A hollow spindle carries the rolling arm of a sewer robot. Something must clamp its two ball bearings and the spacer between them against the spindle's shoulder.

- Spindle thread: M45 x 1.5, starting at the rear bearing.
- Rear bearing: 45 x 58 x 7. Its inner ring is 49.2 mm across at the face; the outer ring stands still and must not be touched.
- Room: a fixed 56 mm bore surrounds the place. A gear is fitted 7.5 mm behind the bearing.
- Access is from behind only, along the spindle, before the gear goes on.
- Axial load in use: 1060 N forward, from the housing's gas at 1 bar over the outside air, which acts on the spindle's 116 mm seal; 200 N backward, when the arm is pushed against an obstacle. The part turns with the spindle, at up to 24°/s.
- Dry gas and some grease; 40 a year.

A standard M45 locknut is 65 mm across and would not enter the 56 mm bore, so I make a round one of 54 mm. That leaves 1 mm all round.

It is 7 mm high, which gives more than four turns of thread and keeps 0.5 mm from the gear. The nut holds the spindle against the gas, and 1060 N is still small for a thread of this size; the height serves a square, steady seat.

The front face steps down to 49 mm for its first 0.8 mm. Only this land touches the bearing, so it presses the inner ring and stays off the outer one.

There is no room for spanner flats at the side. One 4 mm slot, 1.5 mm deep, is milled right across the rear face and gives two notches for a tube spanner that slides over the spindle. Medium thread lock, on threads free of grease, keeps the nut from working loose as the arm rolls to and fro.

The nut is turned and threaded in one clamping from stainless 304 bar, so that land and thread run true.

The part in FreeCAD (millimetres):

```python
"""Roll nut."""

import FreeCAD as App
import Part
from FreeCAD import Vector

SPINDLE_D = 45

thread = SPINDLE_D
outside = 54
height = 7
face = 49

section = Part.Face(Part.makePolygon([
    Vector(thread / 2, 0, 0),
    Vector(face / 2, 0, 0),
    Vector(face / 2, 0, 0.8),
    Vector(outside / 2 - 0.3, 0, 0.8),
    Vector(outside / 2, 0, 0.8 + 0.3),
    Vector(outside / 2, 0, height - 0.3),
    Vector(outside / 2 - 0.3, 0, height),
    Vector(thread / 2, 0, height),
    Vector(thread / 2, 0, 0),
]))
part = section.revolve(Vector(0, 0, 0), Vector(0, 0, 1), 360)

slot = Part.makeBox(2 * outside, 4, 1.5, Vector(-outside, -2, height - 1.5))
part = part.cut(slot)

result = part
Part.show(result)
```
